One a year: the left wall of a footrest box that stands on the floor before a seated robot.
- Datum: the floor, and the box's front face.
- It stands on its lower edge and carries one end of the foot shelf, 24 mm thick, whose top is 122 mm up. The shelf runs back from the front board to 250 mm behind the front face.
- It also holds one end of the front board, which is 24 mm thick and 228 mm high and lies flush with the front face.
- Both boards are plywood, and butt against its inner face.
- At worst nearly all of the robot's 560 N stands at this end of the shelf.
- Four rubber buffers, 12 mm across, are stuck on its outer face, near the corners.
- Its front, top and back edges are in view. Indoors, painted red-brown.

Three edges stay in view, so I take solid wood, which shows no plies: a mahogany plank sawn to 250 x 228 mm and painted. It is as high as the front board and as deep as front board and shelf together. At 32 mm thick it stands firmly on its own edge.

Four 4 x 50 mm wood screws pass through it and reach 18 mm into the boards. Two hold the front board, 50 and 178 mm up and 12 mm behind the front face, which is the middle of that board. Two hold the shelf, 110 mm up, at its mid-thickness. Alone, these two would be too weak for the foot load: they reach 4.5 diameters into the edge of plywood, where a loaded screw wants at least 6, and with the heels over the rear screw that one would bear nearly all 560 N. So the shelf rests on a ledge, and they only hold the wall against it.

The ledge is a strip of the same mahogany, 24 x 24 x 220 mm, its top 98 mm up. It is glued to the bare inner face before painting, with the grain of both running front to back, and held by three more 4 x 50 mm screws from inside, which reach 26 mm, or 6.5 diameters, into the wall. At 560 N its 5280 mm2 of glue bears 0.11 N/mm2, and wood glue holds several. It starts 3 mm behind the front board, clear of it when the wall is put on. The right wall's designer is asked for the same ledge, mirrored. The shelf is pressed down on both ledges before its own screws go in.

The four holes from outside are 4.2 mm and countersunk, so the heads lie flush and the outer face stays flat. All four keep clear of the corners, where the buffers go.

CAD program (OpenSCAD, mm):

```openscad
// Box side left. z = 0 is the floor; the box's front face lies at y = -470, and y runs to the back.

$fn = 96;
eps = 0.01;

WOOD_D = 4;
WOOD_LENGTH = 50;
WOOD_PILOT = 2.8;
WOOD_HEAD = 8;

BOX_HALF = 260;
BOX_FRONT = -470;
BOX_BACK = -220;
BOX_HEIGHT = 228;
BOX_SIDE_T = 32;
BOX_FRONT_T = 24;
BOX_INNER = BOX_HALF - BOX_SIDE_T;

FOOTREST = 122;  // top of the board that the feet stand on
FOOTREST_T = 24;
BOX_FRONT_SCREWS = [for (z = [50, BOX_HEIGHT - 50]) [BOX_INNER, BOX_FRONT + BOX_FRONT_T / 2, z]];
FOOTREST_SCREWS = [for (y = [BOX_FRONT + 60, BOX_BACK - 36]) [BOX_INNER, y, FOOTREST - FOOTREST_T / 2]];

LEDGE = 24;  // a square strip, glued on under the footrest; it bears the feet
LEDGE_LENGTH = 220;
LEDGE_FRONT = BOX_FRONT + BOX_FRONT_T + 3;
LEDGE_TOP = FOOTREST - FOOTREST_T;
LEDGE_SCREWS = [for (y = [20, LEDGE_LENGTH / 2, LEDGE_LENGTH - 20]) [BOX_INNER, LEDGE_FRONT + y, LEDGE_TOP - LEDGE / 2]];  // from inside


module slab(x0, x1, y0, y1, z0, z1) {
    translate([x0, y0, z0])
        cube([x1 - x0, y1 - y0, z1 - z0]);
}

// Clearance hole with a countersunk head, along +z; "past" carries it on below z = 0.
module wood_clear(grip, past = 0) {
    sink = (WOOD_HEAD - WOOD_D) / 2 + 0.1;
    translate([0, 0, -past])
        cylinder(d = WOOD_D + 0.2, h = grip + past + eps);
    translate([0, 0, grip - sink])
        cylinder(r1 = WOOD_D / 2, r2 = WOOD_HEAD / 2 + 0.1 + eps, h = sink + eps);
}

// Pilot hole for the thread, down from z = 0.
module wood_pilot(grip) {
    depth = WOOD_LENGTH - grip + 1;
    translate([0, 0, -depth])
        cylinder(d = WOOD_PILOT, h = depth + eps);
}


difference() {
    union() {
        slab(BOX_INNER, BOX_HALF, BOX_FRONT, BOX_BACK, 0, BOX_HEIGHT);
        slab(BOX_INNER - LEDGE, BOX_INNER + eps, LEDGE_FRONT, LEDGE_FRONT + LEDGE_LENGTH, LEDGE_TOP - LEDGE, LEDGE_TOP);
    }

    for (p = concat(BOX_FRONT_SCREWS, FOOTREST_SCREWS))
        translate(p)
            rotate([0, 90, 0])
                wood_clear(BOX_SIDE_T, past = eps);

    for (p = LEDGE_SCREWS)
        translate(p)
            rotate([0, -90, 0]) {
                wood_clear(LEDGE);
                wood_pilot(LEDGE);
            }
}
```
